A servo motor's rotor core is a 45 mm stack of identical sheets that carries ten magnets and passes up to 15 N m to the shaft. All sizes are from the shaft's axis. The shaft seat is 32.06 h7, with a key 10 mm wide whose top lies 19 mm from the axis. The magnets are 18 mm wide and 4 mm thick at their middle, flat inside and curved outside to a 75 mm circle, and give about 1.0 T in the air gap. They are glued on and must sit evenly spaced. The sheets have to line up while they are bonded into one core, which is then pressed on the shaft. The yearly need is 1.8 million.

Flat-backed magnets want a ten-sided core. It is 67 mm across flats, which puts their outer faces on the 75 mm circle. Nibs 1 mm high stand between the flats, 18.2 mm apart, so each magnet is placed within 0.1 mm a side without a jig.

The bore is 32 −0.045/+0.025 mm and always tight on its seat. The keyway is 10.02 mm wide and ends 19.3 mm from the axis, 0.3 mm above the key, so the key drives on its sides only. At 15 N m it would carry about 940 N if the press fit slipped.

Five 5 mm holes on a 48 mm circle take the stacking pins. They lie in line with nibs, where 14.6 mm of steel remains for the flux of half a magnet, about 0.6 T. M400-50A sheet, 0.5 mm thick, is punched and blanked in a progressive die.

CAD program (build123d, mm):

```python
"""Rotor lamination."""

import math
from build123d import *

UP = (Align.CENTER, Align.CENTER, Align.MIN)
CUT = Mode.SUBTRACT
POLES = 10
SHEET = 0.5
CORE_AF, CORE_BORE, CORE_HOLE_D, CORE_HOLE_PCD, NIB_H = 67, 32, 5, 48, 1
MAGNET_W = 18
CORE_KEY_W = 10
CORE_KEY_TOP = 19.3


def polar(r, angle):
    return r * math.cos(math.radians(angle)), r * math.sin(math.radians(angle))


def ring_of(pcd, count, start=0):
    return [polar(pcd / 2, start + k * 360 / count) for k in range(count)]


def outline(points, plane=Plane.XY):
    """A polygon on a plane; a third number rounds that corner."""
    with BuildSketch(plane) as sketch:
        with BuildLine():
            Polyline(*[p[:2] for p in points], close=True)
        make_face()
        for u, v, radius in (p for p in points if len(p) == 3):
            fillet(sketch.vertices().sort_by_distance((u, v, 0))[0], radius)
    return sketch.sketch


def core_outline():
    """Ten flats for the magnets, with a nib between each two."""
    flat, side = CORE_AF / 2, MAGNET_W / 2 + 0.1
    pole = [(flat + NIB_H, -side, 0.3), (flat, -side), (flat, side), (flat + NIB_H, side, 0.3)]
    return [(p[0] * cs - p[1] * sn, p[0] * sn + p[1] * cs, *p[2:]) for cs, sn in ring_of(2, POLES) for p in pole]


def core_keyway_outline():
    side, inside = CORE_KEY_W / 2 + 0.01, CORE_BORE / 2 - 3
    return [(-side, inside), (side, inside), (side, CORE_KEY_TOP, 0.25), (-side, CORE_KEY_TOP, 0.25)]


CORE_HOLES = ring_of(CORE_HOLE_PCD, POLES // 2, -90)  # the sheets are stacked and bonded on pins through these

with BuildPart() as lamination:
    extrude(outline(core_outline()), SHEET, dir=(0, 0, 1))
    Cylinder(CORE_BORE / 2, SHEET, align=UP, mode=CUT)
    extrude(outline(core_keyway_outline()), SHEET, dir=(0, 0, 1), mode=CUT)
    with Locations(*CORE_HOLES):
        Cylinder(CORE_HOLE_D / 2, SHEET, align=UP, mode=CUT)

result = lamination.part
```
